We need a door over the battery bay at the back of a toy robot, 100,000 a year. A child's parent opens it for every charge, with a screwdriver, and the screw must not get lost.

Measure from the robot's flat back face, with heights from the floor and widths from the centre. The bay opening is 58.4 mm wide, from height 9.4 to 62.7. The pack inside ends 0.2 mm short of the face. Rails 59.6 mm apart stand 1.6 mm proud at the sides. A sill below has its top at 7.6, with two pockets centred 8.5 mm either side: 8 mm wide, down to height 4.6, open from the face to 1.3 mm proud. From 20 to 29 mm either side of the centre, the toes that carry the rear rollers rise to 7.84 at the face.

The screw is an M2.5 x 8 with a neck behind its thread, 1.8 mm thick and 4.2 mm long. Its insert sits on the centre at height 70, where the back face is 12 mm wide, and begins 2.8 mm inside the face. Stay within 6 mm of the face.

One screw at the top is enough if the lower edge hooks in. Two tabs, 7.6 mm wide and 1.15 mm thick, drop into the sill's pockets and keep 0.15 mm of play under their outer wall. The plate is 59.2 mm wide, which leaves 0.2 mm to each rail and covers the opening by 0.4 mm a side. Its lower edge is at 8.0, which clears the sill by 0.4 mm and the roller toes by 0.16 mm; an edge at 7.8 clears the sill too, but runs 0.04 mm into the toes.

A 7 mm wide tongue with a round end carries the screw up to height 70. Its hole is 2.1 mm: free on the 1.8 mm neck, too small for the 2.5 mm thread. The thread cuts its way through once, at assembly, and is then meant to keep the screw in the door.

With a neck of 4.2 mm, the screw can still get lost. Its tip reaches 8 - 1.6 = 6.4 mm inside the face, so it must back out 6.4 - 2.8 = 3.6 mm to leave the insert, but the thread meets the tongue after 4.2 - 1.6 = 2.6 mm. Over the last 1 mm it can wind back into the thread that it cut there, and a parent who turns on takes it right out. So the screw's designer is asked for a neck 5.4 mm long on the same 8 mm screw. The thread then meets the tongue only after 5.4 - 1.6 = 3.8 mm: it leaves the insert 0.2 mm short of the tongue, and 2.6 mm of it still grip when the door is shut.

The part is injection moulded in ABS, 1.6 mm thick, and opens straight front to back without slides. The middle stands out by 2.2 mm and is hollowed behind by the same amount, which stiffens the flat plate without a thick spot. Ten 1.5 mm holes and shallow sunk panels complete the face.

The model, in CadQuery, doesn't include the screw:

```python
"""Battery door, in its place on the robot: x from the centre, z up from the floor, y rearward from the robot's middle, so that the flat back face lies at y = 34.4."""

import cadquery as cq

WALL = 1.6
BASE_BACK = 34.4
DOOR_HALF = 29.6
DOOR_Z = (8.0, 63.6)  # the lower edge clears the roller toes, which rise to 7.84
DOOR_SCREW_Z = 70
DOOR_TAB_X = 8.5
DOOR_TAB_W = 7.6
DOOR_BOSS = ((7.5, 60), (11.5, 55), (11.5, 27), (6.5, 20.5))
DOOR_HOLES = ((15, 27.5), (19, 25), (13, 22.5), (16.5, 20), (20, 17.5))
DOOR_HOLE = 2.1

SIDES = (1, -1)  # the robot's left and right


def both_sides(outline):
    return [*outline, *((-x, z) for x, z in reversed(outline))]


def upright(y):
    """An upright workplane at y, drawn on in x and z; negative extrusions go rearward."""
    return cq.Workplane("XZ", origin=(0, y, 0))


face, outline = BASE_BACK + WALL, both_sides(DOOR_BOSS)

door = (
    upright(BASE_BACK)
    .moveTo(0, sum(DOOR_Z) / 2)
    .rect(2 * DOOR_HALF, DOOR_Z[1] - DOOR_Z[0])
    .extrude(-WALL)
)
door = door.union(
    upright(BASE_BACK)
    .pushPoints([(0, DOOR_SCREW_Z - 3)])
    .slot2D(6 + 7, 7, 90)
    .extrude(-WALL)
)
door = door.union(
    upright(BASE_BACK)
    .pushPoints([(side * DOOR_TAB_X, (5.4 + DOOR_Z[0]) / 2) for side in SIDES])
    .rect(DOOR_TAB_W, DOOR_Z[0] - 5.4)
    .extrude(-1.15)
)

door = door.union(upright(face).polyline(outline).close().extrude(-2.2, taper=45))
door = door.cut(
    upright(BASE_BACK)
    .polyline(outline)
    .close()
    .offset2D(-1.2, "intersection")
    .extrude(-2.2, taper=45)
)

zigzag = [(-6 + 1.5 * k, 0.5 * (-1) ** k) for k in range(9)]
for z in range(27, 55, 4):
    groove = [(x, z + dz + 0.5) for x, dz in zigzag] + [(x, z + dz - 0.5) for x, dz in zigzag[::-1]]
    door = door.cut(upright(face + 2.2).polyline(groove).close().extrude(0.35))

door = door.union(
    upright(face)
    .pushPoints([(0, z + 0.35) for z in (60.3, 61.6, 62.9)])
    .rect(6, 0.7)
    .extrude(-0.5)
)

for side in SIDES:
    for recess in (
        ((12.2, 35), (22.5, 29), (22.5, 14), (12, 14), (12, 9.6), (5, 9.6), (7.5, 19.5), (12.2, 26)),
        ((DOOR_HALF, 53), (24.5, 51.5), (24.5, 34), (DOOR_HALF, 32)),
    ):
        door = door.cut(upright(face).polyline([(side * x, z) for x, z in recess]).close().extrude(0.5))
    door = door.cut(
        upright(BASE_BACK)
        .pushPoints([(side * (x + 1), z) for x, z in DOOR_HOLES])
        .circle(1.5 / 2)
        .extrude(-WALL)
    )
door = door.cut(upright(BASE_BACK).moveTo(0, DOOR_SCREW_Z).circle(DOOR_HOLE / 2).extrude(-WALL))

result = door
```
